In a toy robot's servo, the output gear's hardened steel collar, 7.96 mm in diameter, turns at up to 100 rpm in a moulded PC-ABS cover and needs a bearing there that takes about 80 N sideways, the load when a joint stalls while the robot stands on one leg. Measured from the wheel's upper face, the collar is cylindrical up to 2.2 mm and the cover's outside lies at 2.7 mm; the wheel needs 0.1 mm of end play below the bearing, the cover must keep a lip above it, and the cover's boss can't be more than 12 mm across. It is greased once, and 480,000 are needed a year.

The load is small but stays on one side of a greased steel journal, so I take phosphor bronze, turned from bar and parted off in one set-up. The bore is 8 mm, which gives 0.04 mm of running play.

The bush is 2 mm long and starts 0.1 mm above the wheel, so 0.6 mm of cover remains as the lip. Less the 0.2 mm chamfer, the bearing length is 1.8 mm, and the pressure is 80 / (8 x 1.8) = 5.6 N/mm², which is low for bronze.

An outside diameter of 9.6 mm gives a 0.8 mm wall and leaves 1.2 mm of plastic round it in a 12 mm boss. The outside is knurled to grip the plastic. The end that enters the cover first has its edges chamfered by 0.2 mm. The lip above and the wheel below then shut the bush in.

CAD program (build123d, mm):

```python
"""Output bush. Knurled outside, and shut in between the cover's shoulder and the output gear.

The wheel's upper face is z = 12.1, and +z points out of the cover. The knurl isn't modelled; BUSH_D is the size over it.
"""

from build123d import *

GRID = 6
BUSH_BORE, BUSH_D, BUSH_LOW, BUSH_TOP, BUSH_CHAMFER = 8, 9.6, 12.2, 14.2, 0.2
LOW = (Align.CENTER, Align.CENTER, Align.MIN)
CUT = Mode.SUBTRACT

with BuildPart() as bush:
    with Locations((0, 0, BUSH_LOW)):
        Cylinder(BUSH_D / 2, BUSH_TOP - BUSH_LOW, align=LOW)
        Cylinder(BUSH_BORE / 2, GRID, align=LOW, mode=CUT)
    chamfer(bush.edges().filter_by(GeomType.CIRCLE).group_by(Axis.Z)[-1], BUSH_CHAMFER)

result = bush.part
```
